On the right of a robot vacuum cleaner, a flat rotating brush sweeps dirt from walls toward the suction mouth. This part is the flexible body that ties its bristles to its hard core. Datum: the floor, z up, on the vertical drive axis.

- Core: a 9 mm boss from z = 7 to 13.7, with a 17 mm flange at z = 9.8 to 11.2 that has six 2.2 mm holes.
- Three nylon tufts, 58 mm long and 1.4 mm thick, at 120 degrees; their tips sweep a radius of 78 mm and must press on the floor.
- A fixed collar, 12.1 mm inside radius, reaches down to z = 13; hair must not get past it to the shaft.
- 150 rpm; 0.04 N m in work, 0.17 N m when stalled.
- Must give way at walls and at 12 mm sills, without damage.
- 50,000 a year.

Bristles alone would kink at a sill and a rigid arm would break, so hub and arms are TPE. They are moulded in one shot round the core and the three tufts. Rubber flows through the flange's holes, so the torque does not depend on adhesion.

The hub is 23 mm across and reaches up to z = 13.7, 0.7 mm into the collar. The narrow gap there hinders hair. The arms are 5.2 mm wide and 3.6 mm thick, and end at a radius of 32 mm. Each holds the last 12 mm of its tuft; the other 46 mm stay free.

The arms droop by 12 degrees. Left free, the tips would reach 6 mm below the floor, so they always lie bent on it. The arms themselves stay about 2.6 mm clear of the floor at their ends. They leave the hub 3 mm beside its centre. The tufts lie straight in the mould's parting face.

The model, in build123d:

```python
"""Right brush."""

from math import asin, cos, degrees, radians, sin, tan
from build123d import *

DRAFT = 0.5
MORE_DRAFT = 1
SMALL_CLEAR = 2.5
BRUSH_HUB_D, BRUSH_HUB_Z, BRUSH_ARM, BRUSH_REACH, BRUSH_DROOP = 23, (7, 13.7), 32, 78, 12
TUFT_T, TUFT_BEND = 1.4, 120  # the floor bends each tuft to this radius
BRUSH_CORE = (9, 17, 9.8, 1.4)  # boss; flange, its underside and thickness
BRUSH_HEX = 5
ADD, CUT, KEEP = Mode.ADD, Mode.SUBTRACT, Mode.INTERSECT


def polar(r, angle, at=(0, 0)):
    return at[0] + r * cos(radians(angle)), at[1] + r * sin(radians(angle))


def outline(*corners):
    """A sketch through corners (x, y), rounded where they are (x, y, radius)."""
    area = sum(a[0] * b[1] - b[0] * a[1] for a, b in zip(corners, corners[1:] + corners[:1]))
    with BuildSketch() as sketch:
        Polygon(*[c[:2] for c in (corners if area > 0 else corners[::-1])], align=None)
        for x, y, radius in [c for c in corners if len(c) > 2 and c[2] > 0]:
            fillet(sketch.vertices().sort_by_distance((x, y, 0))[0], radius)
    return sketch.sketch


def oblong(x0, x1, y0, y1, radius=0, grow=0):
    x0, x1, y0, y1, radius = x0 - grow, x1 + grow, y0 - grow, y1 + grow, radius and radius + grow
    return outline((x0, y0, radius), (x1, y0, radius), (x1, y1, radius), (x0, y1, radius))


def pull(sketch, z0, z1, mode=ADD, taper=DRAFT, at=((0, 0),), twin=False, end=0):
    """Extrudes a sketch from z0 to z1, narrowing on the way, at each place; twin: mirrored to the other side too; end: a radius round its far face."""
    with BuildPart() as feature:
        extrude(sketch, abs(z1 - z0), dir=(0, 0, z1 - z0))
        if taper:
            draft(feature.faces().filter_by(Axis.Z, reverse=True), Plane.XY, taper if z1 > z0 else -taper)
        if end:
            fillet(feature.faces().sort_by(Axis.Z)[-1 if z1 > z0 else 0].edges(), end)
    solids = [s.moved((p if isinstance(p, Location) else Pos(*p)) * Pos(Z=z0)) for p in at for s in feature.solids()]
    add(solids + [s.mirror(Plane.XZ) for s in solids if twin], mode=mode)


def block(x0, x1, y0, y1, z0, z1, mode=ADD, **where):
    pull(oblong(x0, x1, y0, y1), z0, z1, mode, 0, **where)


def turn(corners, mode=ADD, at=((0, 0),), span=360):
    """Revolves a section (r, z) about z at each place; a shorter span lies evenly about +x."""
    with BuildPart() as feature:
        revolve((Rot(Z=-span / 2 % 180 - 180 if span < 360 else 0) * Plane.XZ.location * outline(*corners).face()), Axis.Z, span)
    add([feature.solid().moved(p if isinstance(p, Location) else Pos(*p)) for p in at], mode=mode)


def posts(at, d, z0, z1, mode=ADD, taper=DRAFT, end=0):
    """Round posts, d across at z0, narrowing toward z1; end: a radius round their far face."""
    turn([(0, z0), (d / 2, z0), (d / 2 - abs(z1 - z0) * tan(radians(taper)), z1, end), (0, z1)], mode, at)


def holes(at, d, z0, z1):
    posts(at, d, z0, z1, CUT, 0)


def along_x(y=0, z=0):
    """A place whose z runs along +x; its x is the piece's y, and its y the piece's z."""
    return Plane((0, y, z), (0, 1, 0), (1, 0, 0)).location


def along_y(x=0, z=0):
    """A place whose z runs along -y; its x is the piece's x, and its y the piece's z."""
    return Plane((x, 0, z), (1, 0, 0), (0, -1, 0)).location


HUB_EDGE_Z = BRUSH_HUB_Z[0] + 1.8  # where the hub is widest, and the arms leave it
BRISTLE_SLOPE = Pos(Z=HUB_EDGE_Z + BRUSH_HUB_D / 2 * tan(radians(BRUSH_DROOP))) * Rot(Y=BRUSH_DROOP)
ARM_OFFSET = 3  # the arms are offset: they leave the hub beside its centre


def brush_arms(hand):
    lead = degrees(asin(ARM_OFFSET / BRUSH_REACH))
    return [Rot(Z=a - hand * lead) * Pos(Y=hand * ARM_OFFSET) for a in (0, 120, 240)]


def make_bristles(free=False):
    """A tuft, along x from the hub's centre: its strands fan out beyond the arm. Free, it reaches 6 mm below the floor; it is drawn as it lies bent on it."""
    root, tip, slope = BRUSH_ARM - 12, BRUSH_REACH - 0.5, tan(radians(BRUSH_DROOP))
    low = BRISTLE_SLOPE.position.Z - TUFT_T / 2
    knee = low / slope
    under = [(0, low), (tip + 1, low - (tip + 1) * slope)] if free else [(0, low), (knee, 0, TUFT_BEND), (tip + 1, 0)]
    with BuildSketch() as fan:
        add(oblong(root, BRUSH_ARM + 12, -1.4, 1.4))
        for k in range(-2, 3):
            add(outline((BRUSH_ARM + 4, k * 0.5 - 0.4), (tip, k * 2 - 0.7), (tip, k * 2 + 0.7), (BRUSH_ARM + 4, k * 0.5 + 0.4)))
    with BuildPart() as tuft:
        pull(outline(*under, *[(x, z + TUFT_T, *bend) for x, z, *bend in under[::-1]]), -6, 6, taper=0, at=[along_y()])
        pull(fan.sketch, -10, BRUSH_HUB_Z[1], KEEP, 0)
    return tuft.part


def hexagon(flats):
    with BuildSketch() as sketch:
        RegularPolygon(flats / 2, 6, major_radius=False)
    return sketch.sketch


def make_brush_core():
    """The hard centre of a brush: the rubber is moulded round it, and through the holes in its flange."""
    low, top = BRUSH_HUB_Z
    boss, flange, under, thick = BRUSH_CORE
    with BuildPart() as core:
        posts([(0, 0)], boss, under, low, taper=MORE_DRAFT)
        posts([(0, 0)], boss, under, top, taper=MORE_DRAFT)
        posts([(0, 0)], flange, under, under + thick, taper=0)
        holes([polar(6.3, a) for a in range(30, 360, 60)], 2.2, under, under + thick)
        pull(hexagon(BRUSH_HEX + 0.1), top, low + 3.2, CUT)
        turn([(0, top), (BRUSH_HEX / 2 + 0.7, top), (0, top - BRUSH_HEX / 2 - 0.7)], CUT)  # lead-in
        holes([(0, 0)], 4.6, low, low + 1.7)
        holes([(0, 0)], SMALL_CLEAR, low, top)
    return core.part


hand = -1
inserts = True

low, top = BRUSH_HUB_Z
r = BRUSH_HUB_D / 2
arm = outline((-2.6, 0), (-2.2, -1.8, 0.6), (2.2, -1.8, 0.6), (2.6, 0), (2.2, 1.8, 0.6), (-2.2, 1.8, 0.6))
with BuildPart() as hub:
    pull(arm, r - 2.5, BRUSH_ARM + 2, taper=0, at=[place * BRISTLE_SLOPE * along_x() for place in brush_arms(hand)])
    block(BRUSH_ARM, BRUSH_ARM + 4, -4, 4, 0, top, CUT, at=brush_arms(hand))
    turn([(0, low), (r - 4, low, 6), (r, HUB_EDGE_Z), (r - 0.2, top), (0, top)])
    holes([(0, 0)], BRUSH_CORE[0] - 0.4, low, top)
    if inserts:
        add([make_brush_core(), *[make_bristles().moved(place) for place in brush_arms(hand)]], mode=CUT)

result = hub.part
```
